One of two fingers that hold a hanging cucumber. Origin on this finger's pivot; x forward, y toward the other finger, z down from the upper plate's underside.

- Pivot: 6 mm steel pin between plates 72.3 mm apart
- Other finger: pivot at y = 36; your finger drives it, equal and opposite
- Servo pinion: 14 teeth, module 2, 25°, at (-45.6, 6.4), z = 4.3 to 20.3
- Fruit: 38 mm thick, axis at (52, 18). Two foam pads, 54 x 11 x 4 mm, centred at z = 47, touch it
- A fixed floor at z = 21 to 23 has a 17.4 mm hole round the pin. It is in two parts that meet at x = 0, so it closes round a finger already on its pin, and it ends in an upright wall at x = 21.5 to 23.5. A second upright wall, 2 mm thick, stands on it behind the pin: its outer face runs from the hole's edge at (-2, -8.5) through (-24, -24) and (-31, -24) to (-39, -13.5)

It turns 13° inward and 25° outward from this grip. The servo gives 1 N·m, or 3.2 when stalled, perhaps all on this finger. Each finger must press with 16 N. It works among wet leaves. 50 a year.

Gear teeth, hub, arms and jaw in one piece would need a costly mould; at 50 a year I print it in PA12 powder and drill only the bore, to 6.2 mm.

The 46 mm to the pinion takes a 32-tooth sector, of which five teeth are kept. For the other finger I keep four teeth of a 12-tooth, module 3 wheel. Both are 18 mm wide and sit above the fixed floor; a web joins them. At 1 N·m the sector gets 2.3 N·m, half for each finger: 22 N at the fruit.

Below the floor two arms, each 12 mm high, taper from 13 mm at the pivot. A stalled servo on this finger alone presses 141 N at 52 mm. Where the arms are thinnest, near the jaw, that is about 20 MPa of the nylon's 48, before notches.

The jaw is 71 mm tall and 2.4 mm thick, folded 18° each way so that two pads centre the fruit. A rounded toe pushes leaves aside.

The part in FreeCAD (millimetres):

```python
"""Right finger. Here z points up from the upper plate's top face, so the brief's z = 0 lies at -6.35."""

import FreeCAD as App
import Part
from FreeCAD import Vector
from math import acos, cos, degrees, hypot, pi, radians, sin, tan

TOOL_HEIGHT = 85
TOOL_PLATE = 6.35
TOOL_FLOOR = TOOL_PLATE - TOOL_HEIGHT
FRUIT_X = 180
FRUIT_D = 38
MODULE = 2  # of pinion and sector
FINGER_MODULE = 3
PRESSURE_ANGLE = 25
ROOT_RADIUS = 0.38  # modules
FINGER_TEETH = 12  # of a whole wheel
FINGER_TEETH_KEPT = 4  # those that face the other finger; they clear the fixed floor's two walls over the whole travel, where a whole wheel would hit the rear one
SECTOR_TEETH = 32
SECTOR_KEPT = 5
SECTOR_MESH = 172  # the direction in which the pinion lies
SECTOR_WEB = 14
SECTOR_WEB_FROM = 135
SECTOR_WEB_RADIUS = 0.8
SECTOR_BLEND = 4
GEAR_WIDTH = 18  # the teeth bear the servo stalled on one finger alone
BACKLASH = 0.5
FINGER_X = 128
FINGER_Y = FINGER_MODULE * FINGER_TEETH / 2
FINGER_BORE = 6.2
FINGER_HUB = 16
FINGER_NECK = -30
FINGER_ARM = 12
FINGER_ROOT = 13
FINGER_PLAY = 0.4
JAW_TOP = -21
JAW_BOTTOM = -92
JAW_THICK = 2.4
JAW_WING = 14
JAW_VEE = 18
JAW_CORNER = 6
JAW_TOE = 11
JAW_TOE_PROUD = 3
GRIP_PAD_THICK = 4
GRIP_PAD_SQUEEZE = 0.4
SERVO_HORN_TOP = 17
SERVO_POST = 35
GEAR_Z = TOOL_FLOOR + SERVO_POST + SERVO_HORN_TOP


def polar(radius, angle):
    return Vector(radius * cos(radians(angle)), radius * sin(radians(angle)), 0)


def prism(points, direction):
    return Part.Face(Part.makePolygon(points + points[:1])).extrude(direction)


def gear_outline(module, teeth, start, kept):
    """Involute spur teeth with rounded roots; the first tooth points along start. kept: the number of teeth on a sector."""
    pitch = module * teeth / 2
    base, root, tip = pitch * cos(radians(PRESSURE_ANGLE)), pitch - 1.25 * module, pitch + module
    foot = max(base, root)
    radius = ROOT_RADIUS * module
    involute = lambda r: tan(acos(base / r)) - acos(base / r)
    half = lambda r: degrees((pi * module - BACKLASH) / 4 / pitch + involute(pitch) - involute(r))
    radii = [foot + (tip - foot) * k / 5 for k in range(6)]

    def line(a, b):
        return Part.LineSegment(a, b).toShape()

    def flank(angle, hand):
        curve = Part.BSplineCurve()
        curve.interpolate([polar(r, angle + hand * half(r)) for r in radii])
        return curve.toShape()

    def land(angle):
        return line(polar(tip, angle - half(tip)), polar(tip, angle + half(tip)))

    angles = [start + 360 * k / teeth for k in range(kept)]
    edges = [line(Vector(0, 0, 0), polar(foot, angles[0] - half(foot))), flank(angles[0], -1)]
    for a, b in zip(angles, angles[1:]):
        edges.append(land(a))
        out = polar(1, (a + b) / 2)
        walls, floor = [], []
        for angle, hand in ((a, 1), (b, -1)):
            wall = []
            side = flank(angle, hand)
            if root < foot:
                wall.append(side)
                at = angle + hand * half(foot)
                side = line(polar(root, at), polar(foot, at))
            # find where the root's arc touches the flank
            first, last = side.FirstParameter, side.LastParameter
            level = side.valueAt(first).dot(out) + radius
            for _ in range(50):
                t = (first + last) / 2
                normal = Vector(0, 0, hand).cross(side.tangentAt(t))
                centre = side.valueAt(t) + normal * radius
                if centre.dot(out) < level:
                    first = t
                else:
                    last = t
            middle = centre - (normal + out).normalize() * radius
            bottom = centre - out * radius
            wall.append(side.Curve.toShape(t, side.LastParameter))
            wall.append(Part.Arc(side.valueAt(t), middle, bottom).toShape())
            walls.append(wall)
            floor.append(bottom)
        edges += walls[0] + [line(floor[0], floor[1])] + walls[1][::-1]
    edges += [land(angles[-1]), flank(angles[-1], 1), line(polar(foot, angles[-1] + half(foot)), Vector(0, 0, 0))]
    return Part.Face(Part.Wire(edges))


POST_HEIGHT = TOOL_HEIGHT - 2 * TOOL_PLATE


def finger_gear(side):
    """The teeth that face the other finger. On the right finger a web joins them to the sector, whose free flank blends into the hub."""
    first = 1.5  # pitches from the first tooth to the line between the pivots
    up = Vector(0, 0, GEAR_WIDTH)
    teeth = gear_outline(FINGER_MODULE, FINGER_TEETH, -90 * side - first * 360 / FINGER_TEETH, FINGER_TEETH_KEPT).extrude(up)
    sector = gear_outline(MODULE, SECTOR_TEETH, SECTOR_MESH - 1.5 * 360 / SECTOR_TEETH, SECTOR_KEPT).extrude(up)
    web = prism([Vector(0, 0, 0), polar(SECTOR_WEB, SECTOR_WEB_FROM), polar(SECTOR_WEB, SECTOR_MESH)], up)
    gear = teeth.fuse([sector, web]).removeSplitter()
    corners = [e for e in gear.Edges
               if e.BoundBox.ZLength > GEAR_WIDTH / 2
               and FINGER_HUB / 2 < hypot(e.CenterOfMass.x, e.CenterOfMass.y) < SECTOR_WEB]
    gear = gear.makeFillet(SECTOR_WEB_RADIUS, corners)

    gear = gear.fuse(Part.makeCylinder(FINGER_HUB / 2, GEAR_WIDTH)).removeSplitter()
    beside = Vector(-FINGER_HUB / 2, 0, GEAR_WIDTH / 2)
    upright = [e for e in gear.Edges if e.BoundBox.ZLength > GEAR_WIDTH / 2]
    corner = min(upright, key=lambda e: e.CenterOfMass.distanceToPoint(beside))
    gear = gear.makeFillet(SECTOR_BLEND, [corner])
    return gear.translated(Vector(0, 0, GEAR_Z))


side = -1

low = TOOL_FLOOR + FINGER_PLAY
reach = FRUIT_D / 2 + GRIP_PAD_THICK - GRIP_PAD_SQUEEZE
x = FRUIT_X - FINGER_X
y = reach / cos(radians(JAW_VEE)) - FINGER_Y
dx, dy, _ = polar(JAW_WING, JAW_VEE)
thick = JAW_THICK / cos(radians(JAW_VEE))
plan = ((0, -FINGER_ROOT / 2), (x - dx, y - dy), (x, y), (x + dx, y - dy), (x + dx, y - dy + thick), (x, y + thick), (x - dx, y - dy + thick + 2), (0, FINGER_ROOT / 2))
arm = prism([Vector(a, side * b, JAW_BOTTOM) for a, b in plan], Vector(0, 0, JAW_TOP - JAW_BOTTOM))

# the toe pushes leaves aside
ellipse = Part.Ellipse(Vector(x, side * (y + thick), JAW_BOTTOM), dx / 2, JAW_TOE_PROUD)
toe = Part.Wire([ellipse.toShape(pi / 4, 3 * pi / 4), ellipse.toShape(3 * pi / 4, 9 * pi / 4)])
arm = arm.fuse(Part.Face(toe).extrude(Vector(0, 0, JAW_TOE))).removeSplitter()

outline = ((0, low), (x - 2 * dx, low), (x - dx, JAW_BOTTOM), (x + dx, JAW_BOTTOM), (x + dx, JAW_TOP), (x - dx, JAW_TOP), (x - dx - 4, FINGER_NECK), (0, FINGER_NECK))
flank = prism([Vector(a, -FINGER_Y, b) for a, b in outline], Vector(0, 2 * FINGER_Y, 0))
flank = flank.makeFillet(JAW_CORNER, [e for e in flank.Edges if e.BoundBox.YLength > FINGER_Y and e.CenterOfMass.x > FINGER_HUB])
window = Part.makeBox(x - dx - FINGER_HUB / 2 - 2, 2 * FINGER_Y, FINGER_NECK - low - 2 * FINGER_ARM,
                      Vector(FINGER_HUB / 2 + 1, -FINGER_Y, low + FINGER_ARM))
window = window.makeFillet(JAW_CORNER, [e for e in window.Edges if e.BoundBox.YLength > FINGER_Y])
arm = arm.common(flank.cut(window))

hub = Part.makeCylinder(FINGER_HUB / 2, POST_HEIGHT - 2 * FINGER_PLAY, Vector(0, 0, low))
arm = arm.fuse(hub).removeSplitter()
arm = arm.fuse(finger_gear(side)).removeSplitter()
bore = Part.makeCylinder(FINGER_BORE / 2, TOOL_HEIGHT, Vector(0, 0, -TOOL_HEIGHT))
result = arm.cut(bore).removeSplitter()
Part.show(result)
```
